- Shows the pressure on a white gauge dial, read across a plant room.
- Datum: spindle axis and dial face.
- Scale: black marks from radius 41 mm inward to 36.5 mm or less, 5.4° apart.
- Hub: brass, 4.0 mm seat. The underside of its 6.4 mm head is 3.6 mm ahead of the dial face.
- An 8 mm nut round the spindle, 2 mm tall, should be hidden from view.
- Stop pin: 2.4 mm in diameter, 32.5 mm out. At rest the pointer's centreline has to lie 1.72 mm from the pin's axis.
- Glass 5.5 mm ahead of the dial face.
- Turns up to 296° on a dial that hangs upright. The hairspring holding it against play gives only 0.14 N·mm at zero, and the pipe shakes, so weight and imbalance count.
- -60 to +60 °C, dry. Make 50,000 a year.

It must be easy to see, yet hardly load a 0.14 N·mm spring. That points to thin, light sheet: 0.5 mm aluminium, blanked and pierced in one stroke and painted black against the white dial.

The blade is 39 mm long, so its tip lies over the marks. It narrows from 3.2 mm to 0.6 mm, about a sixth of the 3.7 mm between divisions at that radius, so a reader can place it within a division. At the stop pin it is 1.03 mm wide. Half of that plus the pin's 1.2 mm radius gives the 1.72 mm asked for.

On an upright dial a bare blade would pull with its weight, differently at each reading. An 18.2 mm tail that widens to 12.8 mm roughly balances it. The broad tail also shows from afar which end is which.

The eye is 8.4 mm across and covers the 8 mm nut. Its 4.2 mm hole takes the hub's 4.0 mm seat, and leaves a ring 2.1 mm wide, against which the hub is staked.

The part in OpenSCAD (millimetres):

```openscad
// Pointer. The origin is on the spindle axis at the pointer's back, 3.1 mm ahead of the dial face; z runs toward the glass.

$fn = 96;

POINTER_T = 0.5;
POINTER_L = 39;
POINTER_ROOT = 3.2;
POINTER_TIP = 0.6;
POINTER_EYE = 8.4;
VANE_L = 18.2;
VANE_CROWN = 1.2;
VANE_W = 12.8;
VANE_FLANK = 32;
VANE_CORNER = 1.5;
POINTER_HOLE = 4.2;

neck = [-POINTER_ROOT, POINTER_ROOT / 2];
wing = [VANE_CROWN - VANE_L, VANE_W / 2];
tail_r = (pow(VANE_W / 2, 2) + pow(VANE_CROWN, 2)) / (2 * VANE_CROWN);

// Points from p up to, but without, q; the centre is on the right for r > 0, on the left for r < 0
function arc(p, q, r, n = 48) =
    let (
        d = q - p,
        l = norm(d),
        c = (p + q) / 2 + sign(r) * sqrt(r * r - l * l / 4) / l * [d.y, -d.x],
        v = p - c,
        sweep = -2 * asin(l / 2 / r)
    )
    [for (i = [0 : n - 1])
        let (a = sweep * i / n)
        c + [v.x * cos(a) - v.y * sin(a), v.x * sin(a) + v.y * cos(a)]];

module blade() {
    polygon([
        [POINTER_L, -POINTER_TIP / 2],
        [POINTER_L, POINTER_TIP / 2],
        [0, POINTER_ROOT / 2],
        neck,
        [neck.x, -neck.y],
        [0, -POINTER_ROOT / 2]
    ]);
}

// The rounded front end of the vane lies inside the eye
module vane() {
    offset(r = VANE_CORNER) offset(delta = -VANE_CORNER)
        polygon(concat(
            [[0, -POINTER_ROOT / 2], [0, POINTER_ROOT / 2]],
            arc(neck, wing, VANE_FLANK),
            arc(wing, [wing.x, -wing.y], -tail_r),
            arc([wing.x, -wing.y], [neck.x, -neck.y], VANE_FLANK),
            [[neck.x, -neck.y]]
        ));
}

linear_extrude(height = POINTER_T)
    difference() {
        union() {
            blade();
            vane();
            circle(d = POINTER_EYE);
        }
        circle(d = POINTER_HOLE);
    }
```
